A robot chassis needs a seat for its rear differential gearbox. The seat lies between two lengthwise frame tubes of mild steel, whose inner faces are at y = ±47.5 mm and whose tops are at z = 0, and between two cross plates with faces at x = ±56. The gearbox stands on z = 0 with four tapped M10 holes at x = ±35, y = ±24, and is lowered from above; its screws come from below. The drive reacts on it with up to 260 N m about the y axis, in either direction. Road spray reaches it. 150 are needed a year.

The torque pulls on one pair of screws: 260 / 0.070 = 3.7 kN, or 1.86 kN each. Each screw sits 23.5 mm from the nearest tube, so I treat the plate there as a cantilever about 44 mm wide. At 6 mm thick it sees roughly 165 MPa; at 4 mm it would see about 370, beyond what S235 bears.

A flat plate does the whole job, so it is laser-cut from 6 mm S235 and welded to both tubes, with its top flush with theirs. It measures 111.8 x 94.8 mm, which leaves 0.1 mm on each side to drop it in before welding. The four holes are 11 mm, so the gearbox can shift a little to line up with its shafts. The corners have a 3 mm radius. Powder coat goes on with the frame.

The part in FreeCAD (millimetres):

```python
"""Cradle. Here z = 0 is its underside, which lies 6 mm below the tubes' tops."""

import FreeCAD as App
import Part
from FreeCAD import Vector

CLEAR = {3: 3.4, 4: 4.5, 5: 5.5, 6: 6.6, 8: 9, 10: 11}  # clearance holes by thread
TUBE = 25
LOW_Y = 60
NOTCH = 0.2  # whole play of the plate between the tubes, and between the cross plates
BULKHEAD_X, BULKHEAD_T = 60, 4  # outer face from the axle
GEARBOX_FEET = [(x, y) for x in (-35, 35) for y in (-24, 24)]
CRADLE_T = 6

length = 2 * (BULKHEAD_X - BULKHEAD_T) - NOTCH
width = 2 * LOW_Y - TUBE - NOTCH

plate = Part.makeBox(length, width, CRADLE_T, Vector(-length / 2, -width / 2, 0))
corners = [
    e for e in plate.Edges
    if e.BoundBox.ZLength > CRADLE_T / 2
]
plate = plate.makeFillet(3, corners)

holes = [
    Part.makeCylinder(CLEAR[10] / 2, CRADLE_T, Vector(x, y, 0))
    for x, y in GEARBOX_FEET
]
plate = plate.cut(holes)

result = plate
Part.show(result)
```
